- Needed: 50,000 a year of a small pointed blade for fine work, in a folding knife. Edge at least 30 mm.
- Positions are from the pivot axis, with the blade open: x to the tip, y to the back.
- It turns on a 2.4 mm pin in a slot 3.0 mm wide.
- A spring bears on it with about 180 N. With the blade open, the spring's underside is at y = 3.6 and its end at x = 4.5, reaching up to y = 6.5. It can rise 0.7 mm.
- Folded, the blade rests on that same underside, which is flat for 12 mm inward of the pivot and slopes 3.7° toward the pivot line on the way in. Farther in the spring bellies out, to 0.2 mm below that line at 38 mm; the edge must clear it.
- A taller blade from the other end shares the slot then and keeps to the far wall. The near wall is solid.
- The handle's edge lies 8.4 mm below the pivot line at 38 mm inward, and 7.8 mm at 55 mm. The point must stay inside it; a thumbnail must find the blade outside it, from the near side.
- It opens with 5 to 20 N at the nail and takes 100 N at the tip. Damp, sweat.

The point lies 55.5 mm from the pivot, on an edge 40 mm long with a slight belly. The back curves down to meet it, which gives the fine tip. Folded, the point stops about 1.6 mm inside the handle.

Half the slot belongs to the other blade, so this one is ground to one side and is 1.5 mm thick where its flanks begin. It bends only 0.3° toward the near wall, because that wall is solid, and clears it by about 0.1 mm.

The root, where the flanks begin, is about 6.5 mm high, and 100 N at the tip puts some 4,150 N·mm on it. That makes about 600 MPa, which stainless 420 at 55 HRC carries; the fine point needs a test.

The nail nick is 33 mm out, on the near side, and shows 1.6 mm beyond the handle. The spring's force acts 2.1 mm behind the pivot, so the nail needs 180 × 2.1 / 33 = 11 N, plus friction.

The model, in CadQuery:

```python
"""Pen blade."""

import math
import cadquery as cq

SLOT = 3
PLAY = 0.04  # beside tangs and springs: the pivots are riveted over a shim
TANG_T = SLOT - PLAY
PIVOT_HOLE = 2.5
SPINE, SHOULDER = 6.5, 4.5
TANG_FLAT, TANG_R, TANG_CORNER, HOLLOW = 3.6, 4.25, 0.5, (4, -3)  # flats hold open and shut, the round end lifts the spring
RELIEF = 0.3  # the shoulder's foot is undercut both ways: the spring bears behind the pivot and turns the blade against its stop
EDGE_ANGLE, KICK_R, CHOIL_R = 20, 1.5, 0.8
ROOT_T, HEEL_T, TIP_T = 1.5, 0.65, 0.25  # what the flat grind leaves: the back at the plunge, and the edge before it is sharpened
PLUNGE_ANGLE, PLUNGE_R, PLUNGE_STEP = 50, 0.5, 0.1  # on the side of the crink the plunge all but fades at the back
NICK_R, NICK_DEPTH, NICK_ANGLE = 40, 0.55, 22


class PEN:
    kick = 10.5
    choil = (13.3, 1.2)
    plunge = 14
    heel = (15.1, -1.5)
    belly = 1
    nose = [(35.5, SPINE), (46, 4.6), (55.5, -1.2)]
    nick = (32.8, 5.6)
    nick_side = -1
    shut = 4
    crink = 0.3


def cutting_edge(b, start=0, end=1):
    """Three points of the edge's arc, which runs from the heel (0) to the tip (1)."""
    heel, tip = cq.Vector(*b.heel), cq.Vector(*b.nose[-1])
    chord = tip - heel
    radius = (chord.Length**2 / 4 + b.belly**2) / (2 * b.belly)
    half = math.asin(chord.Length / 2 / radius)
    along = chord.normalized()
    up = cq.Vector(0, 0, 1).cross(along)
    centre = (heel + tip) * 0.5 + up * (radius - b.belly)
    angles = [(2 * t - 1) * half for t in (start, (start + end) / 2, end)]
    return [(centre + along * (radius * math.sin(a)) - up * (radius * math.cos(a))).toTuple()[:2] for a in angles]


def blade_outline(b):
    lever = math.sqrt(TANG_R**2 - TANG_FLAT**2)
    flat = [(-lever, TANG_FLAT), (SHOULDER + RELIEF, TANG_FLAT - RELIEF)]  # on the spring when open
    c, s = math.cos(math.radians(b.shut)), math.sin(math.radians(b.shut))
    rest = [(x * c - TANG_FLAT * s, -x * s - TANG_FLAT * c)
            for x in (-lever, -lever / 2, b.kick - KICK_R, b.kick + KICK_R)]  # on it when shut
    line = cq.Workplane("XY").moveTo(*flat[0])
    for point in (flat[1], (SHOULDER, SPINE), b.nose[0]):
        line = line.lineTo(*point)
    for point in b.nose[1:]:
        line = line.tangentArcPoint(point, relative=False)
    line = line.threePointArc(cutting_edge(b)[1], b.heel)
    for point in (b.choil, rest[3], rest[2], HOLLOW, rest[1], rest[0]):
        line = line.lineTo(*point)
    outline = line.threePointArc((-TANG_R, 0), flat[0]).close().val()
    for points, radius in (([rest[0], *flat], TANG_CORNER), ([*rest[1:], HOLLOW], KICK_R), ([b.choil], CHOIL_R)):
        corners = [cq.selectors.NearestToPointSelector(p).filter(outline.Vertices())[0] for p in points]
        outline = outline.fillet2D(radius, corners)
    return cq.Sketch().face(outline)


def crinked(b):
    """The blade's middle plane, which lies to one side of the tang and bends further that way at the plunge."""
    bend = cq.Location((b.plunge, 0, PLUNGE_STEP + ROOT_T / 2), (0, 1, 0), b.crink)
    return cq.Plane(bend * cq.Location((-b.plunge, 0, 0)))


def flank(b, face):
    """The upper (1) or lower (-1) flat-ground side, from the back at the plunge: y toward the tip, z out of the blade."""
    corners = [(b.plunge, SPINE, ROOT_T), (*b.heel, HEEL_T), (*b.nose[-1], TIP_T)]
    back, heel, tip = (crinked(b).toWorldCoords((x, y, face * t / 2)) for x, y, t in corners)
    out = (heel - back).cross(tip - back) * face
    return cq.Plane(back, cq.Vector(1, 0, 0).cross(out), out)


def nick_plane(b):
    """The wall that the nail pulls on, from the middle of its lip: y out of the blade, z toward the cutting edge."""
    side = flank(b, b.nick_side)
    height = (side.origin - cq.Vector(*b.nick)).dot(side.zDir) / side.zDir.z
    ahead = cq.Vector(0, 1, 0).cross(side.zDir)
    return cq.Plane((*b.nick, height), ahead, (0, -1, 0)).rotated((-NICK_ANGLE, 0, 0))


b = PEN

rise, length = 4 * math.tan(math.radians(EDGE_ANGLE)), b.nose[-1][0]

knife = (
    cq.Workplane("XY")
    .placeSketch(blade_outline(b).circle(PIVOT_HOLE / 2, mode="s"))
    .extrude(TANG_T, both=True)
)

# nothing stays below the tang: this clears it as far as the plunge, and the flat grind does the rest
knife = knife.cut(
    cq.Workplane("XY", origin=(b.plunge + 1 - length, 0, -SLOT))
    .box(length, length, SLOT, centered=(False, True, False))
)

# its dressed corner leaves the plunge
wheel = (
    cq.Sketch()
    .polygon([(0, 0), (length, 0), (length, 2 * SLOT),
              (-2 * SLOT / math.tan(math.radians(PLUNGE_ANGLE)), 2 * SLOT), (0, 0)])
    .vertices(cq.selectors.NearestToPointSelector((0, 0, 0)))
    .fillet(PLUNGE_R)
)
for face in (1, -1):
    side = flank(b, face)
    knife = knife.cut(
        cq.Workplane(cq.Plane(side.origin, side.yDir, side.xDir))
        .placeSketch(wheel)
        .extrude(length, both=True)
    )

# edge bevels
start, middle, end = cutting_edge(b, -0.01, 1.03)
path = cq.Workplane(crinked(b)).moveTo(*start).threePointArc(middle, end)
edge = path.val()
knife = knife.cut(
    cq.Workplane(cq.Plane(edge.startPoint(), crinked(b).zDir * -1, edge.tangentAt(0)))
    .center(0, -0.02)
    .polyline([(0, 0), (-rise, 4), (-rise, -1), (rise, -1), (rise, 4)])
    .close()
    .sweep(path)
)

# nail nick
knife = knife.cut(
    cq.Workplane(nick_plane(b))
    .center(0, NICK_R - NICK_DEPTH)
    .circle(NICK_R)
    .extrude(2)
)

result = knife
```
